Twelve countersunk M8 screws sit round a robot's shoulder joint. They need a cover that keeps dust out of their sockets and comes off by hand for service.

- The screws lie in a groove with a floor of 223 mm diameter, 26 mm wide and 1.5 mm deep. Their heads are sunk below that floor.
- One side of the groove is a shoulder of 226 mm diameter. The other side is open, and the next housing turns past it with a gap of 1 mm.
- The cover must not stand out of the groove or touch the turning housing.
- With the joint closed, nothing can be slipped on over its end. The neck behind the shoulder is thinner.
- It bears no load. Cardboard dust, wiping with cleaner.
- One per machine, 300 a year.

A closed elastic ring needs no fastener and can wait on the neck until the screws are in. I cut it from silicone sleeve, which stretches easily and stands wiping. A year's need is 300 x 26 mm, under 8 m, so a mould has nothing to offer.

It is cut 1.5 mm thick and 26 mm wide, with a free inside diameter of 212 mm. On the 223 mm floor that is a stretch of 5 %, which draws it down to about 25.3 mm wide and a few hundredths thinner. So it doesn't stand out of the groove, still covers the heads and, pushed up to the shoulder, ends 1.7 mm short of the turning housing. The stretch keeps it there. Silicone grows by about 0.025 % per degree and the aluminium housing by 0.002 %, so a joint that is 60 degrees warmer than when the band was fitted takes 1.4 % of the 5 %. With a free inside diameter of 221.8 mm, a stretch of 0.5 %, the band would be slack after some 24 degrees, and a sleeve that comes 1.2 mm too wide would be slack from the start; it could then creep out of the open side and touch the turning housing. To get into the groove it has to pass the 226 mm shoulder, which takes 6.6 %, so a finger can roll it on and off.

The model, in build123d:

```python
"""Joint band 50."""

import math
from types import SimpleNamespace as Sizes
from build123d import *

MOTOR_115L = Sizes(name="115x50", od=115, stack=50, winding=6.5, gap_d=87, bore=72, rim=2.8, slots=24, poles=28, torque=8.2, rpm=3200, grams=(1250, 370, 680))
SIZE_50 = Sizes(name="50", ratio=160, rated=688, peak=1400, od=214, flange=18, pcd=200, count=16, m=8, screw=40, body=180, depth=48, face=36, bore=52, shaft=62,  # it bears a mean of 1,096 N m
                out_d=150, out_pcd=122, out_m=8, out_screw=25, in_d=70, in_pcd=61, in_m=4, in_z=-56, in_screw=60, grams=(7750, 2850, 900),
                case_flange=9, sleeve=186, bulkhead=22, web=12, shroud=226, socket=207, coupling=26, radial_m=8, radial_count=12, radial_screw=20, motor=MOTOR_115L)
BAND_T = 1.5
BAND_STRETCH = 11  # on the diameter: 5 %, so that the band stays tight on a warm joint


def half_section(*points):
    """A section about the z axis through points (r, z); a third number is the radius of the arc that ends there."""
    with BuildSketch(Plane.XZ) as section:
        with BuildLine():
            for a, b in zip(points, points[1:] + points[:1]):
                if len(b) > 2:
                    RadiusArc(a[:2], b[:2], b[2])
                elif math.dist(a[:2], b) > 1e-6:
                    Line(a[:2], b)
        make_face()
    return section.sketch


def ring(inner, outer, z0, z1):
    return half_section((inner / 2, z0), (outer / 2, z0), (outer / 2, z1), (inner / 2, z1))


s = SIZE_50

with BuildPart() as band:
    revolve(ring(s.shroud - BAND_STRETCH - 2 * BAND_T, s.shroud - BAND_STRETCH, 0, s.coupling), Axis.Z)

result = band.part
```
